We need the carrier for a slide-in battery module, 50,000 a year. It rides on two guides, 34 mm over their outer faces, with 1 mm radii on their top edges and 4 mm free below their tops, and the bay is 42 mm wide. Lengths run forward from the axis of a floating captive screw at the rear. The screw's 4.7 mm shank must float 0.4 mm each way, and its washer, 8 mm across and 1.6 mm thick, sits under the carrier and must end level with the guides' tops. Three clinch standoffs with 4.2 mm shanks, for sheet of 1 mm or more, hold a 37 mm wide circuit board: one at 15.5 mm on the centreline, two at 115 mm, 11.5 mm to either side. There are 10 mm free behind the axis, and a header's face stands at 131.5 mm. A hand pulls the screw's knob rearward with 40 N, 14.2 mm above the guides' tops, in dry indoor air.

The carrier has to slide, steer and take a pull at its rear end. A channel does the first two: a flat web on the guides and two rails turned down outside them, 35 mm apart, which leaves 0.5 mm of play each side. The rails hang 3.5 mm below the web's underside, inside the 4 mm allowed.

At the rear a 29 mm wide tongue carries the screw. It is joggled up by 1.6 mm, the washer's thickness, so the washer ends level with the web. Its hole is 5.5 mm for the shank's float.

The material is 1 mm galvanised steel. The pull bends the joggle with 40 × 13.7 / (29 × 1²/6) = 113 MPa. In 0.8 mm sheet it would be 178 MPa, over the 140 MPa I take as yield.

A progressive die suits 50,000 a year. It asks for one thickness and 1 mm inside bend radii. The tongue's corners are rounded to 4 mm, and the rails' lower front corners are cut back by 2.5 x 1.5 mm.

The part in OpenSCAD (millimetres):

```openscad
// Tray. x = 0 is the middle of the 125 mm long board, 70.5 mm forward of the captive screw's axis.
// z = 0 is the rails' lower edges; the guides' tops are at z = 3.5.

$fn = 96;
eps = 0.01;

BOARD_L = 125;
BOARD_W = 37;
SCREWS = [[-55, 0], [44.5, -11.5], [44.5, 11.5]];
SHEET = 1;
BEND_R = 1;
TRAY_REAR = -BOARD_L / 2;
TRAY_FRONT = 57;
TRAY_W = BOARD_W;
TRAY_H = 4.5;
LEAD_IN_L = 2.5;
LEAD_IN_H = 1.5;
CORNER_R = 0.5;
TONGUE_END = -78.5;
TONGUE_W = 29;
TONGUE_R = 4;
JOGGLE = 1.6;
JOGGLE_ANGLE = 45;
STANDOFF_D = 4.2;
THUMB_X = -70.5;
SHANK_HOLE = 5.5;

mid_r = BEND_R + SHEET / 2;
outer_r = BEND_R + SHEET;
knee = TRAY_REAR - mid_r * tan(JOGGLE_ANGLE / 2);

// centres of the two joggle bends
x1 = TRAY_REAR;
z1 = TRAY_H + BEND_R;
x2 = knee - JOGGLE / tan(JOGGLE_ANGLE) - mid_r * tan(JOGGLE_ANGLE / 2);
z2 = TRAY_H + JOGGLE - outer_r;

function arc(centre, r, from, to, steps = 12) =
    [for (i = [0 : steps])
        let (a = from + (to - from) * i / steps)
        centre + r * [cos(a), sin(a)]];

// extrudes an x-z profile across the tray, centred on y = 0
module across(width) {
    rotate([90, 0, 0])
        linear_extrude(height = width, center = true)
            children();
}

module tongue() {
    intersection() {
        across(TONGUE_W + 2 * eps)
            polygon(concat(
                [[TRAY_REAR + SHEET, TRAY_H - SHEET]],
                arc([x1, z1], outer_r, -90, -90 - JOGGLE_ANGLE),
                arc([x2, z2], BEND_R, 90 - JOGGLE_ANGLE, 90),
                [[TONGUE_END, z2 + BEND_R], [TONGUE_END, z2 + outer_r]],
                arc([x2, z2], outer_r, 90, 90 - JOGGLE_ANGLE),
                arc([x1, z1], BEND_R, -90 - JOGGLE_ANGLE, -90),
                [[TRAY_REAR + SHEET, TRAY_H]]
            ));

        // plan view with the rounded end
        linear_extrude(height = 2 * TRAY_H)
            hull() {
                for (side = [-1, 1])
                    translate([TONGUE_END + TONGUE_R, side * (TONGUE_W / 2 - TONGUE_R)])
                        circle(r = TONGUE_R);
                translate([TRAY_REAR, -TONGUE_W / 2])
                    square([SHEET + eps, TONGUE_W]);
            }
    }
}

// y-z section with rounded top corners, reaching down to z = -below
module section(width, height, r, below = 0) {
    hull() {
        for (side = [-1, 1])
            translate([side * (width / 2 - r), height - r])
                circle(r = r);
        translate([-width / 2, -below])
            square([width, height - r + below]);
    }
}

module channel() {
    length = TRAY_FRONT - TRAY_REAR;
    difference() {
        translate([TRAY_REAR, 0, 0])
            rotate([90, 0, 90])
                linear_extrude(height = length)
                    difference() {
                        section(TRAY_W, TRAY_H, BEND_R + SHEET);
                        section(TRAY_W - 2 * SHEET, TRAY_H - SHEET, BEND_R, eps);
                    }

        // rounded lower rear corners of the rails
        across(2 * TRAY_W)
            difference() {
                translate([TRAY_REAR - eps, -eps])
                    square(CORNER_R + eps);
                translate([TRAY_REAR + CORNER_R, CORNER_R])
                    circle(r = CORNER_R);
            }
    }
}

// lead-in of the rails
module lead_in() {
    across(2 * TRAY_W)
        polygon([
            [TRAY_FRONT - LEAD_IN_L - eps * LEAD_IN_L / LEAD_IN_H, -eps],
            [TRAY_FRONT + eps, -eps],
            [TRAY_FRONT + eps, LEAD_IN_H + eps * LEAD_IN_H / LEAD_IN_L]
        ]);
}

module screw_holes() {
    for (p = SCREWS)
        translate(p)
            cylinder(d = STANDOFF_D, h = 2 * TRAY_H);
}

module thumb_hole() {
    translate([THUMB_X, 0, 0])
        cylinder(d = SHANK_HOLE, h = 2 * TRAY_H);
}

difference() {
    union() {
        channel();
        tongue();
    }
    lead_in();
    screw_holes();
    thumb_hole();
}
```
